A coater's stand has two 19 inch rack bays. Where no instrument is fitted, a cover closes the front over eight units of height. It comes off when an instrument is added.

- Space: 484 mm between the posts and 8 x 44.45 = 355.6 mm high, with other panels or the stand's rails directly above and below.
- It lies on two upright strips whose faces stand 3 mm behind the front of the posts. The front should end up flush with the posts.
- The strips have M6 threads in two columns 465 mm apart, two in each unit, 15.875 mm above and below the unit's middle.
- Between the strips, 452 mm is unsupported. Someone may lean on the middle with 100 N.
- It is seen from the front, in an ordinary laboratory.
- 90 a year.

This is a plain cover, so it is a flat sheet of 5052-H32, laser-cut and powder coated. At 90 a year no press tool would pay.

The strips sit 3 mm back, and a 3 mm sheet therefore ends flush with the posts. It is also stiff enough: as a simple beam, 100 N in the middle bends it 100 x 452³ / (48 x 70,000 x 798) = 3.4 mm. A 2 mm sheet would give 12 mm and feel flimsy.

The width is the rack standard's 482.6 mm, which leaves 0.7 mm to each post. The height is 354.8 mm, 0.8 mm under the eight units, so that stacked panels don't rub.

Each column offers sixteen threads, and I use four: 38.1 and 139.7 mm above and below the middle. No stretch between screws in a column is then longer than 102 mm. The holes are 7 mm, which gives an M6 screw 0.5 mm each way to line the panel up.

CAD program (OpenSCAD, mm):

```openscad
// Rack blank 8U.

$fn = 96;

// EIA-310
U = 44.45;
RACK_W = 482.6;
RACK_COLUMNS = 465;
RACK_T = 3;
RACK_HOLES_8U = [-139.7, -38.1, 38.1, 139.7];

units = 8;
eps = 0.01;

module bore(d, z0, z1) {
    translate([0, 0, min(z0, z1) - eps])
        cylinder(d = d, h = abs(z1 - z0) + 2 * eps);
}

module oblong(w, h, r) {
    offset(r = r)
        square([w - 2 * r, h - 2 * r], center = true);
}

module rack_holes() {
    for (side = [-1, 1], y = RACK_HOLES_8U)
        translate([side * RACK_COLUMNS / 2, y, 0])
            children();
}

// A 19 inch panel whose front is z 0.
module rack_panel(units) {
    difference() {
        translate([0, 0, -RACK_T])
            linear_extrude(height = RACK_T)
                oblong(RACK_W, units * U - 0.8, 1);
        rack_holes()
            bore(7, -RACK_T, 0);
    }
}

rack_panel(units);
```
